A cast connector base stands on the flat top of an extruded, painted motor housing, and the joint must keep out water to IP67. From the connector's centre, the base's underside reaches 25 mm rearward, 31.5 mm forward and 26 mm to each side. Four M3 screws on a 31.75 mm square pass down through columns in the base, whose feet begin 12 mm from the centreline. Inside the joint, the housing carries a lead bush with a 19 mm collar, centred 11.5 mm rearward, and a milled earthing patch 10 mm wide, from 6 to 28 mm forward. The need is 3,000 a year.

The housing's top is left as extruded, not milled, so the seal has to take up its unevenness. I use 2 mm NBR sheet and squeeze it by a fifth, to 1.6 mm. A steel-rule die cuts it; a moulded seal would need a tool and a groove in the base.

The outline follows the base. The opening is 50.1 x 22 mm, and clears both the bush's collar and the earthing patch. It is kept that narrow for the screws: their columns are open to the outside, so each foot must lie wholly on rubber. The sides are therefore 15 mm wide, while the ends, which have no screws, need only 3.2 mm. The four 3.4 mm holes keep 3 mm of rubber between themselves and the opening.

CAD program (FreeCAD, mm):

```python
"""Base gasket."""

import FreeCAD as App
import Part
from FreeCAD import Vector

STOCK = 0.5  # on cast faces that are machined
CLEAR = {3: 3.4, 4: 4.5}
POWER_SHELL = (34.9, 1.41, 41.3, 31.75, 2.6, 21.6, 30, 15, 28.5, 7)  # MS3102A22-22P, 1 3/8-18 UNEF
BASE_GASKET_T = 2
BASE_H = 25
BASE_OUTSIDE = ((-STOCK, -25, 31.5, 26), (11, -24.5, 31.1, 25.5), (BASE_H + STOCK, -21.2, 21, 21.2))
BASE_OPENING = 22


def corners(width, length):
    return [(sx * width / 2, sy * length / 2) for sx, sy in ((1, 1), (-1, 1), (-1, -1), (1, -1))]


def rounded_plate(x, width, length, radius):
    """Plate centred on (x, 0), with its upright edges rounded."""
    plate = Part.makeBox(width, length, BASE_GASKET_T, Vector(x - width / 2, -length / 2, 0))
    upright = [e for e in plate.Edges if e.BoundBox.ZLength > BASE_GASKET_T / 2]
    return plate.makeFillet(radius, upright)


POWER_SCREWS = corners(POWER_SHELL[3], POWER_SHELL[3])

_, rear, front, half = BASE_OUTSIDE[0]
middle = (rear + front) / 2
gasket = rounded_plate(middle, front - rear, 2 * half, 2.5)
opening = rounded_plate(middle, front - rear - 6.4, BASE_OPENING, 3)
holes = [Part.makeCylinder(CLEAR[3] / 2, BASE_GASKET_T, Vector(x, y, 0)) for x, y in POWER_SCREWS]

result = gasket.cut([opening] + holes)
Part.show(result)
```
